- One of four uprights in the welded stand of a palletizing robot. Their axes form a 700 mm square.
- Datum: the upper face of the foot plate. The underside of the top plate is 1,150 mm above it.
- The foot plate has a 22 mm hole under the upright's axis.
- Horizontal ties, 100 mm square, butt against two adjoining sides. Their tops are at 300, 720 and 1,150 mm.
- Load, estimated from 20 kN m of overturning and the robot's weight: 23 kN down or 17 kN up, with 4 kN sideways from slewing.
- Indoor halls, knocks from trucks.
- Room: 120 mm square.
- 1,200 a year.

The ties need a side as wide as themselves to butt against, so the leg is 100 mm square tube too, and one stock size serves both. Its corners are rounded to 12 mm, which leaves 76 mm flat. A tie's upper and lower walls meet this flat and take fillets; its two side walls stand over the rounding, with a gap that opens from 1.6 mm inside to 12 mm outside, and these seams must be filled as groove welds. Only the top tie's upper wall has no room for a fillet, as it lies flush with the leg's upper end: its edge must be bevelled, and the weld ground flat before the top plate goes on. S235 welds easily and is strong enough here.

With a 6 mm wall the section is about 2,160 mm². The 23 kN give 11 MPa. The longest bay between ties is 330 mm; 4 kN sideways bends it by 4 x 0.33 / 2 = 0.66 kN m, another 11 MPa. Strength is therefore not the limit. The wall gives stiffness, takes a truck's knock and is easy to weld all round.

The tube is sawn square to 1,150 mm and has no holes of its own. Welding closes both ends, but hot air escapes through the hole in the foot plate.

CAD program (build123d, mm):

```python
"""Leg."""

import math
from build123d import *

PEDESTAL_H = 1200
DRILL_POINT = 140
TUBE = 100
TUBE_WALL = 6
VENT = 6
PLATE_T = 20
PAD_T = 10
LEG_L = PEDESTAL_H - PAD_T - 2 * PLATE_T


def turned(outline):
    """A solid of revolution about z from corners (diameter, z)."""
    return Solid.revolve(Face(Wire.make_polygon([(d / 2, 0, z) for d, z in outline])), 360, Axis.Z)


def upright(x, y, z, side=1):
    """A place on a face that looks along +y (side 1) or -y (side -1)."""
    return Pos(x, y, z) * Rot(-90 * side, 0, 0)


def drill_point(d):
    return d / 2 / math.tan(math.radians(DRILL_POINT / 2))


def cut(tool, *points):
    """Takes the tool's shape out of the piece in hand, at each point of the places in force."""
    with Locations(*(points or [(0, 0)])):
        add(tool, mode=Mode.SUBTRACT)


def drilled(d, depth):
    return turned([(0, 0), (d, 0), (d, -depth), (0, -depth - drill_point(d))])


w = TUBE
h = TUBE
wall = TUBE_WALL
length = LEG_L
vent = False

with BuildPart() as tube:
    with BuildSketch():
        RectangleRounded(w, h, 2 * wall)
        RectangleRounded(w - 2 * wall, h - 2 * wall, wall, mode=Mode.SUBTRACT)
    extrude(amount=length)
    if vent:
        with Locations(upright(0, -h / 2, length / 2, -1)):
            cut(drilled(VENT, wall + 1))

result = tube.part
```
